- What it does: outer bearing of a free-running toy wheel, set in a hollow plastic foot.
- Datum: the end of a boss inside the foot, outward positive. The boss is 10.6 mm across. Its hole is 7.5 mm at 0, narrows by 0.6° a side, and opens through the foot's outer face at 10.1 mm.
- Axle: 4.0 mm plated steel. An acetal collar of 7.2 mm diameter turns with it and has its face at −1.4 mm.
- The wheel turns 1 mm outside the foot.
- Load: about 1 N rolling and 28 N when a child leans, acting 11 mm outside the foot; up to 142 rpm.
- It goes in from inside the foot, by hand, before the axle.
- 120,000 a year; household dust, no maintenance.

The overhung wheel loads this bearing hardest at its outer end, so that is where the bore must fit best. It measures 4.1 mm there and widens inward to about 4.3 mm. The taper is also the draft that lets the core pin out, so the accurate end costs nothing.

The 7.4 mm nose follows the taper of the foot's hole and ends flush with the foot, as close to the wheel as it can come.

A 10 mm flange, 1.1 mm thick, stops against the boss. The axle's collar runs 0.3 mm behind it, so the block is trapped without screw or glue. The flange also gives the collar a wide face to rub on. There acetal runs on acetal, which wears faster than acetal on steel and can squeak; in rolling, though, only the wheel's side thrust presses the two together, and that is less than its 1 N load.

I choose moulded acetal because it slides on steel with little wear, which the ABS usual for a toy's foot would not do as well.

The model, in FreeCAD:

```python
"""Axle block. Z runs outward along the axle; the end of the foot's boss, the brief's 0, lies at Z = 61.4."""

import math
import FreeCAD as App
import Part
from FreeCAD import Vector

CASE_WALL = 1.1
DRAFT = 0.6
PLAY = 0.1
WHEEL_Y = 72.5
AXLE_D = 4
AXLE_BORE = AXLE_D + PLAY
FOOT_Y = WHEEL_Y - 1
HUB_END = 60
END_PLAY = 0.3
NOSE_R = 3.7
Z = Vector(0, 0, 1)
SLOPE = math.tan(math.radians(DRAFT))


def post(at, way, r, start, end, draft=1):
    """A round post or hole along way, of radius r at start; it widens toward end by draft times the usual draft."""
    base = Vector(at) + way * start
    axis = way * (end - start)
    length = abs(end - start)
    if draft:
        return Part.makeCone(r, r + draft * SLOPE * length, length, base, axis)
    return Part.makeCylinder(r, length, base, axis)


def bore(at, way, r, start, end, draft=0, lead=0.3):
    """A hole with a lead-in at start."""
    mouth = Vector(at) + way * (start - math.copysign(0.05, end - start))
    lead_in = Part.makeCone(r + lead + 0.05, r - 0.1, lead + 0.15, mouth, way * (end - start))
    return post(at, way, r, start, end, draft).fuse(lead_in)


def nose_bore(at, way):
    """The axle's outer bearing, for 142 rpm and 1.5 N in rolling (the wheel's 1 N, raised by its overhang): it bears next to the wheel, and widens inward."""
    start = HUB_END + END_PLAY
    return bore(at, way, AXLE_BORE / 2 + SLOPE * (FOOT_Y - start), start, FOOT_Y + 1, -1)


def make_axle_block():
    shoulder = HUB_END + END_PLAY + CASE_WALL
    bush = post((0, 0, 0), Z, NOSE_R + 1.3, HUB_END + END_PLAY, shoulder, 0)
    bush = bush.fuse(post((0, 0, 0), Z, NOSE_R, shoulder, FOOT_Y, -1))
    return bush.cut(nose_bore((0, 0, 0), Z)).removeSplitter()


result = make_axle_block()
Part.show(result)
```
